The thumb of a battery-powered hand must stay closed with the current off. This part sits on its motor's shaft and drives a bronze wheel. Distances run from the gearbox's face.
- Shaft: 3 mm with a flat (2.5 mm across), 9 mm long. The motor floats and must feel no thrust.
- Bronze bush: 5 mm bore, from 2.25 to 4.75. Its far face takes the opening thrust.
- Thrust pins: two of 2 mm cross the housing between gearbox and bush, centred at 1.2 and 3.1 to each side of the axis. They back the bush.
- Bronze cup: 2.5 mm bore from 16.8 to its floor at 18.3, which takes the closing thrust.
- Wheel: 22 teeth, module 0.6, 20°, 10.22 mm between axes, centre at 11.8. One turn moves one tooth.
- Housing: 9 mm bore, with a 2.4 mm key hole at 6.5.
- Thrust: 95 N from the motor, 150 N at the overload clutch.
- End float: 0.2 mm.
- 100 a year.

Holding without current asks for a small lead. One start of module 0.6 on a 7.2 mm pitch diameter gives 4.8°, which locks at this drive's efficiency of about a third.

The worm is turned from 16MnCr5. Its thread is case-hardened and polished to spare the bronze wheel, and both journals are ground.

- The upper journal is 4.95 mm, for the bush. Behind it a 7.5 mm collar bears on the bush's face when the thumb opens, and is thick enough for an M2 set screw on the shaft's flat.
- The lower journal, 2.45 mm, runs in the cup and rests on its floor when the thumb closes. Neither thrust reaches the motor.
- The shaft's bore is 6.9 mm deep and stops before the thread, which starts 7.4 mm from the same end, so the loaded part is solid.
- Both ends of the thread are bevelled, which leaves no thin, brittle edge.

CAD program (FreeCAD, mm):

```python
"""Thumb worm. Its motor end lies at z = 0, 2.4 mm from the gearbox's face; z runs on toward the cup."""

import math
import FreeCAD as App
import Part
from FreeCAD import Vector

LEAD_IN = 0.3
FAR = 60  # overrun of cuts
PIN_D = 2
SHAFT_D = 3
SHAFT_L = 6
SHAFT_SEAT = 3.9
SET_SCREW_D = 2
JOURNAL_D, JOURNAL_L, EDGE = 2.45, 1.7, 0.25
THRUST_PIN_Z = 1.2
END_FLOAT = 0.2  # between seats that are machined from one zero
MOTOR_GAP = THRUST_PIN_Z + PIN_D / 2 + END_FLOAT  # between gearbox and hub
THUMB_REACH = 23.5
THUMB_MOTOR_Z = 8.3
THUMB_SHAFT_L = 9
PRESSURE = 20
WORM_MODULE, WORM_D, WORM_JOURNAL_D, WORM_COLLAR_D, WORM_NECK_D = 0.6, 7.2, 4.95, 7.5, 5.5
WORM_COLLAR, WORM_THREAD, WORM_BEVEL = (2.55, 5.55), (7.4, 14.2), 0.75  # from the motor's end
WORM_SEAT = SHAFT_SEAT + THUMB_SHAFT_L - SHAFT_L
WHEEL_TEETH = 22
MODULE, PINION_TEETH, PINION_SHIFT, SECTOR_TEETH, SECTOR_SHIFT = 0.8, 12, 0.35, 22, -0.2


def sin(degrees):
    return math.sin(math.radians(degrees))


def cos(degrees):
    return math.cos(math.radians(degrees))


def tan(degrees):
    return math.tan(math.radians(degrees))


def profile(points):
    """A face in the XZ plane from its corners (x, z)."""
    corners = [Vector(x, 0, z) for x, z in points]
    return Part.Face(Part.makePolygon(corners + corners[:1]))


WORM_Z = THUMB_MOTOR_Z - MOTOR_GAP
WORM_SCREW_Z = sum(WORM_COLLAR) / 2
HELIX = math.degrees(math.asin(WORM_MODULE / WORM_D))
WORM_LEAD = math.pi * WORM_MODULE / cos(HELIX)
WORM_CENTRES = (WORM_D + WHEEL_TEETH * WORM_MODULE / cos(HELIX)) / 2
PINION_R, SECTOR_R = MODULE * (PINION_TEETH / 2 + PINION_SHIFT), MODULE * (SECTOR_TEETH / 2 + SECTOR_SHIFT)
WHEEL_DROP = math.degrees(math.acos((THUMB_REACH - WORM_CENTRES) / (PINION_R + SECTOR_R)))
WORM_GROOVE = WORM_Z + (PINION_R + SECTOR_R) * sin(WHEEL_DROP) - WORM_LEAD / 2  # where the turn starts that the wheel's tooth lies in


def drive_hub(hub, depth, screw_z):
    """The seat of a motor's shaft, and the set screw that bears on its flat."""
    hub = hub.cut(Part.makeCylinder(SHAFT_D / 2, depth))
    hub = hub.cut(Part.makeCone(SHAFT_D / 2 + LEAD_IN, SHAFT_D / 2, LEAD_IN))
    return hub.cut(Part.makeCylinder(SET_SCREW_D / 2, FAR, Vector(0, 0, screw_z), Vector(0, 1, 0)))


(collar, neck), (start, end), r = WORM_COLLAR, WORM_THREAD, WORM_D / 2
groove = [(r + depth * WORM_MODULE, side * (WORM_LEAD / 4 + depth * WORM_MODULE * tan(PRESSURE))) for depth, side in ((-1.25, -1), (2, -1), (2, 1), (-1.25, 1))]
path = Part.makeLongHelix(WORM_LEAD, 5 * WORM_LEAD, r, 0)
turns = Part.Wire(path.Edges).makePipeShell([profile(groove).OuterWire], True, True)  # solid, Frenet
turns.translate(Vector(0, 0, WORM_GROOVE - WORM_LEAD))  # both ends run out of the thread

root, tip = WORM_NECK_D / 2, r + WORM_MODULE
top = end + JOURNAL_L
worm = profile([
    (0, 0),
    (WORM_JOURNAL_D / 2 - EDGE, 0),
    (WORM_JOURNAL_D / 2, EDGE),
    (WORM_JOURNAL_D / 2, collar),
    (WORM_COLLAR_D / 2, collar),
    (WORM_COLLAR_D / 2, neck),
    (root, neck),
    (root, start),  # both ends of the thread are bevelled
    (tip, start + WORM_BEVEL),
    (tip, end - WORM_BEVEL),
    (root, end),
    (JOURNAL_D / 2, end),
    (JOURNAL_D / 2, top - EDGE),
    (JOURNAL_D / 2 - EDGE, top),
    (0, top),
]).revolve(Vector(0, 0, 0), Vector(0, 0, 1), 360)
worm.rotate(Vector(0, 0, 0), Vector(0, 0, 1), 180)  # the seam lies opposite the joints of the turns
worm = worm.cut(turns)
worm = drive_hub(worm, WORM_SEAT, WORM_SCREW_Z)

result = worm
Part.show(result)
```
